A drone's arm is clamped by a split ring, and the user tightens it by hand with this part, which acts as the nut on an M5 stud. Measure from the stud's axis and from the end face of a 10 mm round spacer, against which the part presses. The ring's outside comes to 3 mm behind that face, so nothing may reach back further while the part turns. A gloved finger gives 50 N at most, and that must make 1 N m. Two turns free the arm, and the part stays on the stud. It lives outdoors in rain and dust, and 160 are needed a year.

To make 1 N m from 50 N, the finger must push 20 mm from the stud. The lever's arm runs straight, 23 mm from the axis to the centre of its round end, so that either flat side takes the finger at 20 mm: 50 N × 20 mm = 1 N m, to tighten and to free. Its tip sweeps 26 mm from the stud, about 1 mm clear of the fairing that the drone's arm comes out of.

A bent arm, 17 mm out and then 11 mm to the side, would give the glove something to hook on and put its end 20.2 mm from the axis. But that full distance counts only when the finger pushes on the tip. With the end pointing clockwise, that frees the drone's arm; to tighten, the finger bears on the back of the bend. A square push there passes the stud at 12.5 mm at most and makes 50 N × 12.5 mm = 0.63 N m, which misses the 1 N m by over a third. Turned over, it would tighten well but free badly.

It is a flat piece, 6 mm thick, milled to its outline from 6061 plate. Being flat, it stays wholly in front of the spacer's face and passes the clamp ring with 3 mm to spare at every angle.

The hub is 10 mm across, the same as the spacer it presses on. Its M5 thread runs through the full 6 mm, 1.2 times the diameter, for a clamp force of about 1 N m / (0.2 × 5 mm) = 1,000 N; a bent arm's 0.63 N m would give only about 630 N. The arm is 6 mm wide, with a 3 mm radius where it leaves the hub. Tumbling takes off the sharp edges before anodising, which suits both the glove and the rain.

The model, in CadQuery:

```python
"""Lock lever."""

import cadquery as cq

LEVER_T = 6
LEVER_H = 23  # from the stud's axis to the centre of the arm's round end; a finger pushes at 20 on either side
LEVER_HUB = 5

arm = cq.Workplane("XY").center(0, LEVER_H / 2).slot2D(LEVER_H + 6, 6, 90).extrude(LEVER_T)

lever = (
    cq.Workplane("XY")
    .circle(LEVER_HUB)
    .extrude(LEVER_T)
    .union(arm)
    # the two corners where the arm leaves the hub
    .edges("|Z")
    .edges(cq.selectors.BoxSelector((-4, 3, 0), (4, 5, LEVER_T)))
    .fillet(3)
    .faces(">Z")
    .workplane(origin=(0, 0, LEVER_T))
    .hole(5)
)

result = lever
```
